The ball hopper of our launcher ends in a bare moulded edge, 2.5 mm thick, with a visible gate mark. Please design the piece that covers and stiffens it. Players pour balls over it and rest their hands on it.

Datum: the centre of the hopper's mouth, level with its edge. The outer face of the wall follows |x/102|³ + |y/147|^4.7 = 1, in mm. At the four points on the axes the wall carries a pad, 8 mm wide and 2 mm proud, from the edge down to 13 mm below it. Each pad has a 2.4 mm hole 8 mm below the edge, with room for a nut inside.

Behind the hopper, at +y, an upright tube stands 19 mm from the wall. Balls are 40 mm and must not catch. The piece is used indoors, and 3,000 a year are needed.

The rim is an inverted channel that drops over the edge. ABS is tough enough for hands and balls, and moulding follows the squared oval exactly.

The outer skirt reaches 16 mm below the hopper's edge and is about 4.4 mm thick, at the corners a little over 5 mm. That stiffens the mouth, though a skirt so thick may show slight sink marks. It clears the wall by 0.1 mm at the top and by more toward the foot, so it slides on easily. The top stands 3 mm above the edge and is rounded outside. Its inner edge is rounded by 1 mm, since hands rest and balls roll in there; left square, it would be hard on both. A lip about 2 mm thick hangs 4 mm down inside, so no ball meets the bare edge.

Four recesses fit over the pads with a little play. They leave about 2.5 mm of rim at the screws, enough for the countersunk heads of M2 screws. The holes are drilled after moulding, so the tool needs no slides. At its foot the rim stands 5 mm outside the wall on the axes and nearly 6 mm at the corners, and it clears the tube by 14 mm.

The model, in CadQuery:

```python
"""Hopper rim, drawn in its place on the machine: the centre of the hopper's mouth, level with its edge, lies at (0, -190, 544)."""

import math
import cadquery as cq

WALL = 2.5
FINE_DRAFT = 0.6  # the recesses over the pads
HOPPER_ROWS = [
    (390, -196.7, -143.3, 26.7, 2, 2),
    (404, -197.8, -142.2, 27.8, 2, 2),
    (414, -201, -135, 33, 2, 2),
    (419, -206, -108, 46, 2.1, 2.2),
    (424, -215, -78, 63, 2.3, 2.8),
    (432, -233, -59, 80, 2.6, 3.5),
    (446, -265, -49, 92, 2.8, 4.1),
    (463, -299, -46.5, 97, 2.9, 4.4),
    (479, -322, -45.5, 99, 3, 4.6),
    (499, -333, -44.7, 100.5, 3, 4.7),
    (544, -337, -43, 102, 3, 4.7),
]
RIM_Z, RIM_SKIRT, RIM_SCREW_Z = (528, 547), 4.5, 536
RIM_PAD, RIM_PAD_WIDTH = 2, 8
RIM_EDGE = 1  # radius of the top's inner edge, where hands rest and balls roll in


def polar(r, degrees, centre=(0, 0)):
    return centre[0] + r * math.cos(math.radians(degrees)), centre[1] + r * math.sin(math.radians(degrees))


def oval(row, grow=0, rise=0):
    """A level section of the hopper."""
    z, front, rear, half, across, along = row
    power = lambda value, fullness: math.copysign(abs(value) ** (2 / fullness), value) if abs(value) > 1e-9 else 0
    turns = [k * math.pi / 400 for k in range(801)]
    fine = [
        cq.Vector(
            (half + grow) * power(math.cos(t), across),
            (front + rear) / 2 + ((rear - front) / 2 + grow) * power(math.sin(t), along),
            z + rise,
        )
        for t in turns
    ]
    run = [0]
    for a, b in zip(fine, fine[1:]):
        run.append(run[-1] + (b - a).Length)
    points = []
    for k in (*range(4, 32), *range(4)):
        s = run[-1] * k / 32
        i = sum(r <= s for r in run) - 1
        points.append(fine[i] + (fine[i + 1] - fine[i]) * ((s - run[i]) / (run[i + 1] - run[i])))
    return cq.Wire.assembleEdges([cq.Edge.makeSpline(points, periodic=True, parameters=list(range(33)))])


HOPPER_TOP, HOPPER_MIDDLE = HOPPER_ROWS[-1][0], (HOPPER_ROWS[-1][1] + HOPPER_ROWS[-1][2]) / 2
RIM_SCREWS = [((side * HOPPER_ROWS[-1][3], HOPPER_MIDDLE, RIM_SCREW_Z), (side, 0, 0)) for side in (-1, 1)] + [
    ((0, y, RIM_SCREW_Z), (0, side, 0)) for y, side in zip(HOPPER_ROWS[-1][1:3], (-1, 1))
]
RIM_SEAT = RIM_SKIRT + 0.2

top = HOPPER_ROWS[-1]
low, high = (z - HOPPER_TOP for z in RIM_Z)


def band(*sections, ruled=True):
    """A loft through sections (grow, rise) of the hopper's mouth."""
    return cq.Workplane(obj=cq.Solid.makeLoft([oval(top, grow, rise) for grow, rise in sections], ruled))


rim = band((RIM_SKIRT + 0.5, low), (RIM_SKIRT, high - RIM_SKIRT))
shoulder = [
    polar(RIM_SKIRT, angle, (0, high - RIM_SKIRT * math.sin(math.radians(80)))) for angle in (20, 40, 60, 80)
]
rim = rim.union(band((RIM_SKIRT, high - RIM_SKIRT), *shoulder, ruled=False))

# the mouth, which widens at the top round the inner edge's radius
inner_edge = [
    polar(-RIM_EDGE, -angle, (RIM_EDGE - WALL - 3.2, high - RIM_EDGE * math.sin(math.radians(80))))
    for angle in range(80, -1, -10)
]
rim = rim.cut(band(*inner_edge, (-WALL - 3.5, -5)))
rim = rim.cut(band((0.45, low - 1), (0.1, 0)).cut(band((-WALL - 1.5, -4), (-WALL - 1.3, 1))))

# where the hopper's edge is thick for the rim's screws
play = 0.27
pad_start, pad_end = -1.5, RIM_PAD + play
for at, way in RIM_SCREWS:
    pad = (
        cq.Workplane(cq.Plane((at[0], at[1], RIM_Z[0]), way, (0, 0, 1)))
        .moveTo((pad_start + pad_end) / 2, 0)
        .rect(pad_end - pad_start, RIM_PAD_WIDTH + 4 * play)
        .extrude(HOPPER_TOP - RIM_Z[0], taper=FINE_DRAFT)
    )
    rim = rim.cut(pad)

# countersunk screw holes, begun 0.5 outside the skirt
for at, way in RIM_SCREWS:
    start = cq.Vector(at) + cq.Vector(way) * (RIM_SEAT + 0.5)
    rim = (
        rim.copyWorkplane(cq.Workplane(cq.Plane(start, (0, 0, 1), way)))
        .pushPoints([(0, 0)])
        .cskHole(2.4, 4.5 + 2 * 0.5, 90, depth=6 + 0.5)
    )

result = rim
```
